For the rear face of a box at the tail of a tractor, which carries the implement sockets and a rear scanner:

- Datum: middle of the box's lower edge, seen from behind; u to the right, v up.
- The box's side plates have outer faces 604 apart. Its lid lies at v = 207.
- Three fittings sit on the rear face: power socket at (30, 93), bus socket at (177, 71), scanner at (−215, 140). Each has a foot 104 by 60 and 6 thick, held by two M6 x 12 screws at u ± 40.
- The sockets have 38 mm spigots that pass through; the scanner has a lead.
- The hitch's 26 kg top strut, swung up by hand, comes to rest under the lower edge.
- Plugs are pulled by hand, in rain and dust. The box is only 60 to 108 deep behind this face, and full of leads.
- 25 a year.

Holding nuts in so shallow a box, among the leads, is awkward, so the fittings' screws get threads in the plate itself. An M6 x 12 screw leaves 6 mm beyond a 6 mm foot, and so the plate is 6 mm thick: one full diameter of thread.

It is S235, which welds readily to side plates and lid. The outline is a plain rectangle, 604 by 207 mm. It covers the ends of the side plates, and the lid rests on its top edge.

Each fitting gets a 40 mm hole, which clears the 38 mm spigots by 1 mm all round and lets the scanner's lead through; one size serves all three. Two tapped holes stand 40 mm to either side. The lower edge is left straight, so that the raised strut meets solid plate and no socket. Cutting, drilling and tapping are all it needs.

The part in CadQuery (millimetres):

```python
"""Socket plate, seen from behind: X to the right, Y up from the ground, Z out of the rear face, which lies at Z = 0.

The middle of the lower edge, the brief's datum, is at (0, 1635). The fittings' places are given as (distance to the left, height).
"""

import cadquery as cq

SOCKET_BOX = (-1026, 302, 1635, 1842)  # rear face, half width, bottom, top
POWER_SOCKET = (-30, 1728)
BUS_SOCKET = (-177, 1706)
CAMERA_FOOT = (215, 1775)
SOCKET_T = 6

SENSOR_SCREWS = [(-40, 0), (40, 0)]

_, half, low, high = SOCKET_BOX
fittings = [(-y, z) for y, z in (POWER_SOCKET, BUS_SOCKET, CAMERA_FOOT)]
screws = [(x + u, z + v) for x, z in fittings for u, v in SENSOR_SCREWS]

result = (
    cq.Workplane("XY", origin=(0, low, -SOCKET_T))
    .box(2 * half, high - low, SOCKET_T, centered=(True, False, False))
    .faces(">Z")
    .workplane(origin=(0, 0, 0))
    .pushPoints(fittings)
    .hole(40)
    .faces(">Z")
    .workplane(origin=(0, 0, 0))
    .pushPoints(screws)
    .hole(6)
)
```
